The outer shell of a robotic mower floats on four of these, so that a touch from any side moves it. Heights are from the chassis deck. Two 4.2 mm screws, 48 mm apart, hold the piece down. From the shell, whose boss ends at 62.5 mm, hangs a stud with a 6 mm shoulder and a head 10 mm across and 4.5 mm high; the head's lower face rests at 42 mm. The shell puts about 6 N on each piece, moves up to 12 mm in the level plane and must spring back, and rises 8 mm when it is lifted. The four together should resist with 10 N per mm in every level direction, and may be mounted at different angles. Sun, frost and rain reach them; 120,000 a year.

One soft piece can be spring, support and centring device at once. I use EPDM at 75 Shore A, because it stands weather and ozone.

It is a hollow dome, 33 mm wide at the foot, with a 2.8 mm wall that leans over when the shell is pushed. Four 3 mm ribs, one on each side of each screw, tie the dome to its flange. They make it stiffer along the screw line than across, so two of the four are mounted at 90° and the set evens out. The share of 2.5 N per mm each is a target for tests, since rubber varies between batches.

On top, a socket 10.4 mm across holds the stud's head. It leaves 8 mm of free height up to a lip with a 7.6 mm neck, so a lifted shell rises without stretching the dome. The mouth above the lip is flared, so the head can be pushed in from above.

In a plain cup, rain would stand above the head, and once frozen it would hold the head down, so that a lifted shell pulls on the dome instead of rising its 8 mm. So two drain slots go through the socket's side wall, opposite each other, 3 mm wide and 7 mm high from its floor up. They end 2.5 mm above the resting head, which would cover a lower hole but for a gap of 0.2 mm. Their tops are round, since rubber tears from sharp corners, and they face the screws, so a mould whose halves open along the screw line can form them with fixed pins. Their lower corners are still sharp in the model, and need a radius of 0.5 mm before the mould is made. A film of water can still stay round the head, so a test in frost must show that it comes free.

The model, in CadQuery:

```python
"""Shell mount. A rubber dome, 75 Shore A, with a rib on each side of its two screws. The four together take about 10 N for each mm that the shell moves, in any level direction. The head of the shell's stud rests in its socket, which two slots drain, and can rise to the lip."""

import math
import cadquery as cq

LIFT = 8
WALL = 3
DRAFT = 1
FINE_DRAFT = 0.6
CLEAR = 4.6
MOUNT_SOCKET_Z = 42
MOUNT_SCREW_Y = 24
MOUNT_FLANGE = 3.5
MOUNT_EAR = 17
MOUNT_R = 16.5
MOUNT_WALL = 2.8
MOUNT_RIB_X, MOUNT_RIB_R, MOUNT_RIB_Z, MOUNT_RIB_LEAN = 6.3, 28, 34, 31
DRAIN_WIDE, DRAIN_HIGH = 3, 7
STUD_HEAD = (10, 4.5)
STUD_SHOULDER = (6, 16)


def tan(degrees):
    return math.tan(math.radians(degrees))


def turned(points):
    """A solid of revolution about Z, from its (radius, z) outline."""
    return cq.Workplane("XZ").polyline(points).close().revolve(360, (0, 0, 0), (0, 1, 0))


floor, bore, knee = MOUNT_SOCKET_Z, STUD_HEAD[0] / 2 + 0.2, MOUNT_R - 1
lip, neck = floor + STUD_HEAD[1] + LIFT, STUD_SHOULDER[0] / 2 + 0.8

# The flange is a round plate with an ear for each screw.
ear, plate = MOUNT_EAR / 2, MOUNT_R + 0.5
corner = math.sqrt(plate**2 - ear**2)
flange = (
    cq.Workplane("XY")
    .moveTo(ear, corner)
    .lineTo(ear, MOUNT_SCREW_Y)
    .threePointArc((0, MOUNT_SCREW_Y + ear), (-ear, MOUNT_SCREW_Y))
    .lineTo(-ear, corner)
    .threePointArc((-plate, 0), (-ear, -corner))
    .lineTo(-ear, -MOUNT_SCREW_Y)
    .threePointArc((0, -MOUNT_SCREW_Y - ear), (ear, -MOUNT_SCREW_Y))
    .lineTo(ear, -corner)
    .threePointArc((plate, 0), (ear, corner))
    .close()
    .extrude(MOUNT_FLANGE, taper=DRAFT)
)

dome = turned([(0, 0), (MOUNT_R, 0), (knee, 20), (bore + 3.2, floor - 3), (bore + 2.8, lip + 4), (0, lip + 4)])

rib_high = MOUNT_RIB_Z - MOUNT_FLANGE
slope = cq.Solid.makeCone(
    MOUNT_RIB_R, MOUNT_RIB_R - rib_high * tan(MOUNT_RIB_LEAN), rib_high, cq.Vector(0, 0, MOUNT_FLANGE)
)
ribs = (
    cq.Workplane("XY", origin=(0, 0, MOUNT_FLANGE))
    .pushPoints([(MOUNT_RIB_X, 0), (-MOUNT_RIB_X, 0)])
    .rect(WALL, 2 * MOUNT_RIB_R)
    .extrude(rib_high, taper=FINE_DRAFT)
    .intersect(cq.Workplane(obj=slope))
)

cavity = turned([(0, 0), (MOUNT_R - MOUNT_WALL, 0), (knee - MOUNT_WALL, 19.5), (bore + 3.3 - MOUNT_WALL, floor - 3.5), (0, floor - 3.5)])
socket = turned([(0, floor), (bore, floor), (bore, lip), (neck, lip + 0.4), (neck, lip + 1.5), (bore + 0.6, lip + 4), (0, lip + 4)])

# Two slots drain the socket toward the screws; they reach from its floor to above the resting head.
half, spring = DRAIN_WIDE / 2, floor + DRAIN_HIGH - DRAIN_WIDE / 2
drain = (
    cq.Workplane("XZ")
    .moveTo(-half, spring)
    .lineTo(-half, floor)
    .lineTo(half, floor)
    .lineTo(half, spring)
    .threePointArc((0, floor + DRAIN_HIGH), (-half, spring))
    .close()
    .extrude(bore + 4, both=True)
)

screws = (
    cq.Workplane("XY", origin=(0, 0, -1))
    .pushPoints([(0, MOUNT_SCREW_Y), (0, -MOUNT_SCREW_Y)])
    .circle(CLEAR / 2)
    .extrude(MOUNT_FLANGE + 2)
)

result = flange.union(dome).union(ribs).cut(cavity).cut(socket).cut(drain).cut(screws)
```
